In a robotic mower a turning cam raises and lowers the cutter motor. This part links the motor's cup to the cam. Origin on the motor's axis, level with two bosses on the cup at x 16, y ±45 mm, each cored for a 3.5 mm screw; x forward, z up.

The cam's upright axis is at x -30. Its drum is 51 mm across, and round it runs a helical ramp, 70 mm across and 3 mm thick, that rises 48 mm per turn. At the highest setting the ramp lies between z 35.6 and 38.6 where it faces forward. The cam turns; your part only goes up and down, by 40 mm, and must be driven both ways with little play. The housing's ceiling is at z 53.

The cutter unit weighs 9 N. If the mower settles on a stone, 45 N push upward. Dry, sealed space. Quantity: 30,000 a year.

Being driven both ways means gripping the ramp from above and below. Two round followers, 7 mm thick, do that with 0.4 mm of play. They reach in to 27 mm from the cam's axis, clear of the drum, and overlap the ramp by 8 mm.

They stand on an upright wall that passes the cam with about 1.5 mm of air. The wall is a gable, 72 mm wide at its foot and 14 mm at the top, since the bending grows toward the foot. Two thin stays behind it tie it to a 2.5 mm base plate on the bosses.

I mould it in PA6 with 30 % glass, which is stiff and wears well. With 45 N in the middle of the overlap, 6 mm from the wall, a follower sees 270 N mm on 33 mm³, or 8 MPa. The followers are hollow, so that they don't sink as they cool, and one slide forms both.

The model, in build123d:

```python
"""Lift bracket. x and y run from the motor's axis, but z from the ground: at the highest setting the bosses' tops are at z 168. Only KNOB_X and SPINDLE_X are counted from the mower's rear axle."""

import math
from build123d import *

def sides(*spots):
    """Each spot (x, y, ...) on the right and on the left."""
    return [(x, way * y, *rest) for x, y, *rest in spots for way in (-1, 1)]


def oblong(x0, x1, y0, y1, radius=0):
    return [(x0, y0, radius), (x1, y0, radius), (x1, y1, radius), (x0, y1, radius)]


THIN = 2.5
RIB = 1.6
DRAFT = 1.5
THIN_ROUND = 1.2
ROOT = 0.7
KNOB_X = 185
SPINDLE_X = 215
LIFT = 40
KNOB_TURN = 300
BRACKET_SCREWS, BRACKET_Z, FOLLOWER_D, FOLLOWER_Z = sides((16, 45)), 168, 7, 210.2
RAMP_T = 3
RAMP_PLAY = 0.4
CAM_D = 70
DRUM_D = 50
CAM_LEAD = LIFT * 360 / KNOB_TURN
FOLLOWER_REACH = FOLLOWER_D / 2 * math.hypot(1, CAM_LEAD / (math.pi * (DRUM_D + 4)))  # from its middle straight down to the ramp
MID = 3.5
INSIDE = -1


def lean(height, degrees=DRAFT):
    return abs(height) * math.tan(math.radians(degrees))


def turned(profile, at=(0, 0)):
    """A profile of (radius, z), or (radius, z, corner radius), turned about the upright through at."""
    section = Plane.XZ * outline(profile) if any(len(corner) > 2 for corner in profile) else Wire.make_polygon([(r, 0, z) for r, z in profile])
    return Solid.revolve(Face(section), 360, Axis.Z).moved(Location((*at[:2], 0)))


def peg(at, d, z0, z1, draft=0.0):
    """A round body, d across at z0, that widens by the draft toward z1."""
    return turned([(0, z0), (d / 2, z0), (d / 2 + math.copysign(lean(z1 - z0, draft), draft), z1), (0, z1)], at)


def outline(corners, z=0.0, grow=0.0):
    """A closed wire through corners (x, y, radius), listed anticlockwise, grown outward on all sides."""
    spots, edges, ends = [Vector(c[0], c[1], z) for c in corners], [], []
    for k, c in enumerate(corners):
        before, after = (spots[k] - spots[k - 1]).normalized(), (spots[(k + 1) % len(spots)] - spots[k]).normalized()
        turn = math.atan2(before.cross(after).Z, before.dot(after))
        out = (before + after).cross(Vector(0, 0, 1)).normalized()
        spot = spots[k] + out * (grow / math.cos(turn / 2))
        radius = max(c[2] + math.copysign(1, turn) * grow, 0.3) if len(c) > 2 and c[2] else 0
        reach = radius * math.tan(abs(turn) / 2)
        ends.append((spot - before * reach, spot - out * math.copysign(radius * (1 / math.cos(turn / 2) - 1), turn), spot + after * reach, radius))
    for k, (start, middle, end, radius) in enumerate(ends):
        edges.append(Edge.make_line(ends[k - 1][2], start))
        if radius:
            edges.append(Edge.make_three_point_arc(start, middle, end))
    return Wire(edges)


def stack(corners, *levels):
    """A drafted body on one outline, through levels (z, grow)."""
    return Solid.make_loft([outline(corners, z, grow) for z, grow in levels], ruled=True)


def prism(corners, z0, z1, draft=0.0, grow=0.0):
    """The outline at z0 carried to z1, widening by the draft."""
    if not draft:
        return Solid.extrude(Face(outline(corners, z0, grow)), (0, 0, z1 - z0))
    return stack(corners, (z0, grow), (z1, grow + math.copysign(lean(z1 - z0, draft), draft)))


def across(corners, y0, y1):
    """A side profile of corners (x, z, radius) carried from y0 to y1."""
    return prism(corners, -y1, -y0).moved(Location(Plane.XZ))


def rib(a, b, z0, z1, tip=RIB):
    """A rib from a to b, tip thick at its free edge z0 and thicker toward its root z1."""
    way = (Vector(*b[:2]) - Vector(*a[:2])).normalized()
    side = Vector(-way.Y, way.X) * (tip / 2)
    return prism([tuple(p)[:2] for p in (Vector(*a[:2]) - side, Vector(*b[:2]) - side, Vector(*b[:2]) + side, Vector(*a[:2]) + side)], z0, z1, 0.6)


def along(origin, way, x_dir=None):
    """The place whose z axis runs from origin along way."""
    return Location(Plane(origin, x_dir=x_dir, z_dir=way))


def creases(shape, way, least=25):
    """The edges at which the skin of shape folds by more than least degrees: way is INSIDE or OUTSIDE."""
    beside, found = {}, ShapeList()
    for face in shape.faces():
        for edge in face.edges():
            beside.setdefault(edge, []).append((face, edge))
    for pair in beside.values():
        if len(pair) == 2:
            (one, edge), (two, _) = pair
            a, b = one.normal_at(edge @ 0.5), two.normal_at(edge @ 0.5)
            if a.get_angle(b) > least and way * a.cross(b).dot(edge % 0.5) > 0:
                found.append(edge)
    return found


def bracket_face():
    """x of the bracket's wall, just clear of the cam."""
    return KNOB_X + CAM_D / 2 + 1.5 - SPINDLE_X


x, (screw_x, screw_y), top = bracket_face() + 1.6, BRACKET_SCREWS[1], FOLLOWER_Z + 6
with BuildPart() as bracket:
    add(prism(oblong(x - 1.6, screw_x + 5, -screw_y - 6, screw_y + 6, 3), BRACKET_Z, BRACKET_Z + THIN, -1))
    gable = prism([(-36, BRACKET_Z + 1), (36, BRACKET_Z + 1), (7, top, 4), (-7, top, 4)], 0, 20).moved(Location(Plane.YZ))
    add(gable & rib((x, -50), (x, 50), top + 1, BRACKET_Z, 2.1))
    fillet(max(creases(bracket.part, INSIDE), key=lambda edge: (edge @ 0.5).X), THIN_ROUND)
    stay = across([(x, BRACKET_Z + 1), (screw_x + 4.5, BRACKET_Z + 1), (x + 2, top - 3), (x, top - 3)], -20, 20)
    add([stay & rib((0, y), (40, y), top, BRACKET_Z, 1.3) for y in (-5.5, 5.5)])
    reach = x + SPINDLE_X - KNOB_X - DRUM_D / 2 - 2
    with Locations(*[along((x, 0, z), (-1, 0, 0)) for z in (FOLLOWER_Z, FOLLOWER_Z - 2 * FOLLOWER_REACH - RAMP_T - RAMP_PLAY)]):  # over and under the ramp
        add(peg((0, 0), FOLLOWER_D, 0, reach) - peg((0, 0), 2.8, 1.3, reach, 1))
    fillet([edge for edge in creases(bracket.part, INSIDE) if edge.length > 15 and (edge @ 0.5).Z > BRACKET_Z + 2 * THIN], ROOT)
    with Locations(*[(*at, BRACKET_Z + THIN) for at in BRACKET_SCREWS]):
        Hole(MID / 2 + 0.25)

result = bracket.part
```
